- One conductor from a module's card to the board, in the lowest row of a card connector. Each cage has 40, so 2,000,000 are needed a year.
- Origin at the beam's root, where plastic grips it; x to the rear, z up.
- The card is 1.0 ±0.1 thick, its mid-plane at z = 0.9, and enters from the front. The slot lets a seated, level card's face come no lower than about z = 0.33, and 0.29 on its way in or tilted. Touch it about 4.4 in front of the root.
- The tip moves in a groove 0.5 wide whose floor is at z = -0.55.
- Like its neighbours at 0.8 pitch, it runs back at z = 0 and turns down at x = 5.1. Every second one, this one included, then steps to a plated 0.46 hole at x = 4.6. The board's top is at z = -5.83; it is 1.57 or thicker. No solder.
- 0.5 A; at most 35 milliohms at the touching point, through 250 matings.

A spring that also conducts and grips a hole points to phosphor bronze in spring temper, 0.2 thick. At two million a year it comes from a high-speed progressive die. It is plated with nickel, then gold only at the crest and tin on the tail.

The beam tapers from 0.6 at the root to 0.3 at the crest, which spreads the bending. A 1.0 card bends it 0.39: 3 x 110,000 x (0.52 x 0.2³ / 12) x 0.39 / 4.4³ = 0.52 N, with 0.52 as the effective width. The root sees 570 MPa. With the seated card at its lowest the bend is 0.46 and the stress 680, just under the yield of 690. On the way in, or with the card tilted, it can reach 0.50 and 740, a slight set that is to be tested.

In front of the crest the tip slopes back down by 0.55, so the card rides up it. When the beam is bent 0.50 its end also turns about 10°, and a square tip's lower edge would reach z = -0.57, up to 0.02 past the groove's floor. So that edge has a 0.1 chamfer, coined in the die, which lifts its lowest point by 0.07 to z = -0.50, 0.05 clear of the floor. A chamfer of 0.05 would leave only 0.015, less than the die and the mould can be trusted to hold.

Behind the root the strip narrows to 0.35. The tail has a 0.8 shoulder, which stands on the board, and a needle eye 0.56 wide that closes in the 0.46 hole.

The model, in FreeCAD:

```python
"""Contact A near."""

import math

import FreeCAD as App
import Part
from FreeCAD import Vector

T = 0.25
STRIP_T = 0.08  # of a spring strip on the cage, not of this contact
DEPTH = 63.25
HEIGHT, STANDOFF = 25.5, STRIP_T + T  # of the cage's roof and floor over the board
PORT_H = 8.95
FLOOR, ROOF, MID = STANDOFF + T, HEIGHT - T, (STANDOFF + HEIGHT) / 2
SEPARATOR_H = ROOF - FLOOR - 2 * PORT_H
NOSE_X = 38.4
NOSE_L = 9.2
PORT_L = NOSE_X + NOSE_L  # the housing's face is the second stop for a module, 47.5 long
SLOT_UP = 2.8  # its middle over a port's floor, for the SFP card, 2.25 to 3.25 over the module's underside
SLOT_Z = (MID - SEPARATOR_H / 2 - SLOT_UP, MID + SEPARATOR_H / 2 + SLOT_UP)
FRONT_WALL = 1.6
INSIDE_X = PORT_L + FRONT_WALL
ROWS = 4
CONTACT_T, CONTACT_W, CONTACT_R = 0.2, 0.35, 0.8
ROOT_X, BEAM_FLAT, BEAM_L, CREST_H = 45.8, 0.5, 4.6, 0.74  # a card of 1.0 bends each beam 0.39, at 0.5 N
FLARE_L, FLARE_H, FLARE_CHAMFER = 0.8, 0.55, 0.1  # the lead-in: its tip rests level with the slot's wall, and its chamfered lower edge stays clear of the groove's floor
ROOT_W, CREST_W = 0.6, 0.3
TAIL_L, TAIL_BELLY, TAIL_LEG, TAIL_TIP, TAIL_EYE_R = 1.9, 0.56, 0.165, 0.12, 0.02  # for plated holes of 0.46
TAIL_SHOULDER, TAIL_SHOULDER_H, STAGGER, JOG_Z = 0.8, 1.4, 1.0, (2.9, 1.8)
ARM_H = 1.8
FOOT_L = 3.4
HEAD_L = INSIDE_X - ROOT_X
ROW_SIDE = (-1, 1, -1, 1)
ROW_Z = [SLOT_Z[row // 2] + ROW_SIDE[row] * ARM_H / 2 for row in range(ROWS)]
LEG_X = [HEAD_L + (row + 0.5) * FOOT_L for row in range(ROWS)]


def polygon_face(points):
    """A flat face inside a closed polygon."""
    return Part.Face(Part.makePolygon(points + points[:1]))


def bent_section(points, thickness, radius):
    """The section of a bent sheet, from its middle line."""
    middle_r = radius + thickness / 2
    middle_line = [Vector(x, 0, z) for x, z in points]

    def aside(direction):
        d = Vector(direction).normalize()
        return Vector(-d.z, 0, d.x) * (thickness / 2)

    start = middle_line[0] - aside(middle_line[1] - middle_line[0])
    here = start
    edges = []
    for side in (middle_line, middle_line[::-1]):  # there along one face, back along the other
        ways = [(b - a).normalize() for a, b in zip(side, side[1:])]
        first, last = side[0] + aside(ways[0]), side[-1] + aside(ways[-1])
        if side is middle_line:
            edges.append(Part.LineSegment(here, first).toShape())
            here = first
        for corner, u, v in zip(side[1:-1], ways, ways[1:]):
            half_turn = u.getAngle(v) / 2
            setback = middle_r * math.tan(half_turn)
            sagitta = middle_r * (1 / math.cos(half_turn) - 1)
            bend_start = corner - u * setback + aside(u)
            bend_middle = corner + (v - u).normalize() * sagitta + aside(u + v)
            bend_end = corner + v * setback + aside(v)
            edges.append(Part.LineSegment(here, bend_start).toShape())
            edges.append(Part.Arc(bend_start, bend_middle, bend_end).toShape())
            here = bend_end
        if side is middle_line:
            end = side[-1] - aside(ways[-1])
            edges.append(Part.LineSegment(here, last).toShape())
            edges.append(Part.LineSegment(last, end).toShape())
            here = end
    edges.append(Part.LineSegment(here, start).toShape())
    return Part.Face(Part.Wire(edges))


def needle_eye(length, belly, leg, tip, eye_r, shoulder, shoulder_h, thickness):
    """A press-fit pin that hangs from its shoulder, which stands on the board. Where the eye ends, the pin is narrower than its hole."""
    top, bottom = -0.3 * length, -0.5 * length
    half = [(shoulder / 2, shoulder_h), (shoulder / 2, 0), (leg, 0), (belly / 2, top), (belly / 2, bottom), (tip / 2, -length)]
    eye = [(belly / 2 - leg, top), (belly / 2 - leg, bottom)]
    eye_end = bottom - (length + bottom) * (belly - 2 * leg) / (belly - tip)

    def plate(outline):
        return polygon_face([Vector(-thickness / 2, y, z) for y, z in outline]).extrude(Vector(thickness, 0, 0))

    pin = plate([(-y, z) for y, z in half] + half[::-1])
    hole = plate([(0, 0), *[(-y, z) for y, z in eye], (0, eye_end), *eye[::-1]])
    eye_corners = [e for e in hole.Edges if all(abs(v.Y) < 1e-6 for v in e.Vertexes)]  # top and bottom
    return pin.cut(hole.makeFillet(eye_r, eye_corners))


def contact_line(row, tail):
    """The middle line of a contact from its tip to its tail's shoulder, about the root of its beam.
    A row runs in one plane down to the foot, where its tails step forward and back alike: all ten are equally long."""
    leg, board = LEG_X[row], -ROW_Z[row]
    x = leg + (tail - 0.5) * STAGGER
    return [(-BEAM_L - FLARE_L, ROW_SIDE[row] * (FLARE_H - CREST_H)), (-BEAM_L, -ROW_SIDE[row] * CREST_H), (-BEAM_FLAT, 0), (leg, 0),
            (leg, board + JOG_Z[0]), (x, board + JOG_Z[1]), (x, board + TAIL_SHOULDER_H)]


row = 0
tail = 0

# A beam of row 0 to 3, with the near (0) or far (1) of the staggered tails
line = contact_line(row, tail)
contact = bent_section(line, CONTACT_T, CONTACT_R).extrude(Vector(0, ROOT_W, 0))
contact.translate(Vector(0, -ROOT_W / 2, 0))

# the beam tapers, and so bends evenly
flank = [(-DEPTH, CREST_W), (-BEAM_L, CREST_W), (0, ROOT_W), (BEAM_FLAT, ROOT_W), (2 * BEAM_FLAT, CONTACT_W), (DEPTH, CONTACT_W)]
taper = polygon_face(
    [Vector(x, -w / 2, -HEIGHT) for x, w in flank] + [Vector(x, w / 2, -HEIGHT) for x, w in flank[::-1]]
).extrude(Vector(0, 0, 2 * HEIGHT))
contact = contact.common(taper).removeSplitter()

# the tip's lower edge, which comes nearest to the groove's floor
tip_face = min(contact.Faces, key=lambda f: f.CenterOfMass.x)
tip_edge = min(tip_face.Edges, key=lambda e: e.CenterOfMass.z)
contact = contact.makeChamfer(FLARE_CHAMFER, [tip_edge])

pin = needle_eye(TAIL_L, TAIL_BELLY, TAIL_LEG, TAIL_TIP, TAIL_EYE_R, TAIL_SHOULDER, TAIL_SHOULDER_H, CONTACT_T)
pin.translate(Vector(line[-1][0], 0, -ROW_Z[row]))
contact = contact.fuse(pin).removeSplitter()

result = contact
Part.show(result)
```
